- The underside and back of an operator's console on top of a post. It carries a 4.9 kg touchscreen PC through the desk that closes it above.
- Datum: post's top face, on its centre line, at its back; y runs toward the operator, x to the operator's right.
- Post: four M8 threads, 8 deep, at (±100, 27) and (±65, 95). Cables come up through an 80 x 60 opening centred at y = 62.5.
- Two side plates are welded on, 448 apart inside.
- The desk's front return lies on the tray's floor, held by M4 screws from below at (±180, 139). Its back skirt lies outside the tray, with its inner face at y = -241 and three M4 screws from behind at x = 0 and ±180, 230 up.
- A 6 mm lead leaves downward at (-170, -80) through a grommet for a 14 mm hole.
- Wet wiping. 40 a year.

One folded sheet can be floor, slanted back and upright lap, with no seam where water could stand. It is 2 mm 304, laser cut, with two bends.

The floor is 250 deep, from the front lap to 101 mm behind the post. From there the sheet rises at about 48° to 154 mm, then stands upright for another 86, so that the desk's skirt laps it round the screws. At 448 wide it fits between the side plates.

The post's opening is repeated at 80 x 60, with rounded corners, and four 9 mm holes pass the M8 screws.

The desk is screwed on from outside, where a nut couldn't be held. The back therefore has three 5.4 mm holes for pressed-in M4 nuts, while the floor has two plain holes, because there the nuts sit in the desk's return.

The lead's hole ends 12 mm short of the bend, so folding doesn't pull it oval.

CAD program (CadQuery, mm):

```python
"""Console tray. The brief's datum is at (0, -795, 806) here; x runs the same way, but y runs away from the operator."""

import math
import cadquery as cq

SHEET, SHEET_R = 2, 2
POST_BACK = -795
POST_FRONT = -920
POST_TOP = 806
POST_BOLTS = ((-100, -822), (100, -822), (-65, -890), (65, -890))
CONSOLE_HALF, CONSOLE_TOP, CONSOLE_SLOPE, CONSOLE_SLOPE_L = 224, 1085, 47, 328
CONSOLE_RIDGE, CONSOLE_BACK, CONSOLE_BEVEL, CONSOLE_KNEE, CONSOLE_HEEL = -724, -552, 31, 960, -694
CONSOLE_SCREW_X = (-180, 0, 180)
STICK_HOLE = (-170, -715)
STICK_HOLE_D = 14
CLEAR = {3: 3.4, 4: 4.5, 5: 5.5, 6: 6.6, 8: 9, 10: 11, 12: 13.5}
CLINCH_HOLE = {4: 5.4, 5: 6.4}
Z = cq.Vector(0, 0, 1)


def inset(points, by):
    """The line through the points, moved to its left."""
    pts, out = [cq.Vector(*p) for p in points], []
    normals = [Z.cross(b - a).normalized() for a, b in zip(pts, pts[1:])]
    for p, n0, n1 in zip(pts, normals[:1] + normals, normals + normals[-1:]):
        q = p + (n0 + n1) * (by / (1 + n0.dot(n1)))
        out.append((q.x, q.y))
    return out


def folded(plane, points, half, t=SHEET, r=SHEET_R):
    """A bent sheet: its outer face runs through the points and turns left at each bend."""
    inner = inset(points, t)
    sheet = cq.Workplane(plane).polyline(points + inner[::-1]).close().extrude(half, both=True)
    for path, radius in ((points, r + t), (inner, r)):
        for p in path[1:-1]:
            bend = cq.Workplane(plane).plane.toWorldCoords(p)
            sheet = sheet.edges(cq.selectors.NearestToPointSelector(bend.toTuple())).fillet(radius)
    return sheet


CONSOLE_LIP_Y = CONSOLE_RIDGE - CONSOLE_SLOPE_L * math.cos(math.radians(CONSOLE_SLOPE))
LAP_Z = CONSOLE_TOP - CONSOLE_BEVEL - 18

line = [(CONSOLE_LIP_Y + 4, POST_TOP), (CONSOLE_HEEL, POST_TOP), (CONSOLE_BACK - SHEET, CONSOLE_KNEE), (CONSOLE_BACK - SHEET, LAP_Z + 10)]
tray = folded("YZ", line, CONSOLE_HALF)

floor = cq.Workplane("XY", origin=(0, 0, POST_TOP))
opening = (
    floor.center(0, (POST_BACK + POST_FRONT) / 2)
    .rect(80, 60)
    .extrude(SHEET)
    .edges("|Z")
    .fillet(15)
)
stick_hole = floor.pushPoints([STICK_HOLE]).circle(STICK_HOLE_D / 2).extrude(SHEET)
post_holes = floor.pushPoints(POST_BOLTS).circle(CLEAR[8] / 2).extrude(SHEET)

# Under the lip and at the back, where tray and desk lap
lip_holes = (
    floor.pushPoints([(x, CONSOLE_LIP_Y + 14) for x in CONSOLE_SCREW_X[::2]])
    .circle(CLEAR[4] / 2)
    .extrude(SHEET)
)
clinch_holes = (
    cq.Workplane("XZ", origin=(0, CONSOLE_BACK - SHEET, 0))
    .pushPoints([(x, LAP_Z) for x in CONSOLE_SCREW_X])
    .circle(CLINCH_HOLE[4] / 2)
    .extrude(SHEET)
)

result = tray.cut(opening).cut(stick_hole).cut(clinch_holes).cut(lip_holes).cut(post_holes)
```
